In a shelf-carrying robot, an upright 6 mm steel wall needs a flange along its top edge. The flange bears the roof plate and anchors a suspension spring.

Datum: x forward from the wheel axle, y outward from the wall's inner face.

- The wall's top runs from x = -250 to 170.
- The roof plate lies on the flange; its 5.5 mm holes are at x = -230, -20 and 150, y = 16.
- A 32 mm coil spring with 34 mm end seats must drop in from above at x = -95, y = 33.5. It pushes up with at most 310 N.
- The spring's cover has 6.6 mm holes 26 mm before and behind that centre.
- A rubber buffer with a 6 mm long M6 stud hangs below at x = 0, y = 33.5 and takes occasional blows.
- Left and right walls are mirror images. Dry indoor use.
- 1,200 a year.

The flange joins a steel wall, so it is S355 plate, 6 mm thick, laser-cut and welded on. Being flat, one part turned over serves both sides.

For most of its length it is 28 mm wide, which leaves 9.5 mm of steel outside the M5 threads for the roof. Around the spring it widens to 58.5 mm. The 36 mm opening passes the 34 mm seats with 1 mm all round and keeps 7 mm of plate outside it.

The cover's two M6 threads lie 5 mm clear of the opening and share the spring's force, about 155 N each. A third M6 thread takes the buffer's stud over its full 6 mm. The corners of the wide place are rounded at 10 mm.

The model, in build123d:

```python
"""Top rail."""

from functools import cache
from build123d import *

SIDES, ENDS = (-1, 1), (1, -1)  # right then left; front then rear
PLATE = 6
WEB_Y = 200
BULKHEAD_X = 250
UPPER_SCREWS = [(x, s * 216) for s in SIDES for x in (-230, -20, 150)]
ARM_Y, ARM_T = 241, 15  # outer face and thickness of the suspension's rocker arm; spring and buffer stand over its middle
SPRING_X = -95
SPRING_HOLE = 36
SPRING_CAP_SCREW = 26
ARM_MID = ARM_Y - ARM_T / 2


def outline(corners):
    """A polygon through (x, y) or (x, y, corner radius)."""
    turn = sum(a[0] * b[1] - b[0] * a[1] for a, b in zip(corners, [*corners[1:], corners[0]]))
    with BuildSketch() as sketch:
        Polygon(*[c[:2] for c in corners[:: 1 if turn > 0 else -1]], align=None)
        for x, y, *radius in corners:
            if radius and radius[0]:
                fillet(sketch.vertices().sort_by_distance((x, y, 0))[0], radius[0])
    return sketch.sketch


def pierce(points, d):
    """Round holes in the sketch in hand."""
    with Locations(*points):
        Circle(d / 2, mode=Mode.SUBTRACT)


@cache
def make_top_rail():
    """The web's upper flange; its wide place holds the cap of the rocker's spring, and the upper buffer.

    Drawn for the left wall, with y from the robot's middle: the wall's inner face lies at y = 200, and the flange's underside at z = 0."""
    with BuildPart() as part:
        with BuildSketch():
            edge, wide = WEB_Y + 28, ARM_MID + SPRING_HOLE / 2 + 7
            add(outline([(-BULKHEAD_X, WEB_Y), (170, WEB_Y), (170, edge, 5), (40, edge, 10), (10, wide, 10), (SPRING_X - 25, wide, 10), (SPRING_X - 55, edge, 10), (-BULKHEAD_X, edge)]))
            pierce([(x, y) for x, y in UPPER_SCREWS if y > 0], 5)
            pierce([(SPRING_X, ARM_MID)], SPRING_HOLE)
            pierce([(0, ARM_MID), *[(SPRING_X + i * SPRING_CAP_SCREW, ARM_MID) for i in ENDS]], 6)
        extrude(amount=PLATE)
    return part.part


result = make_top_rail()
```
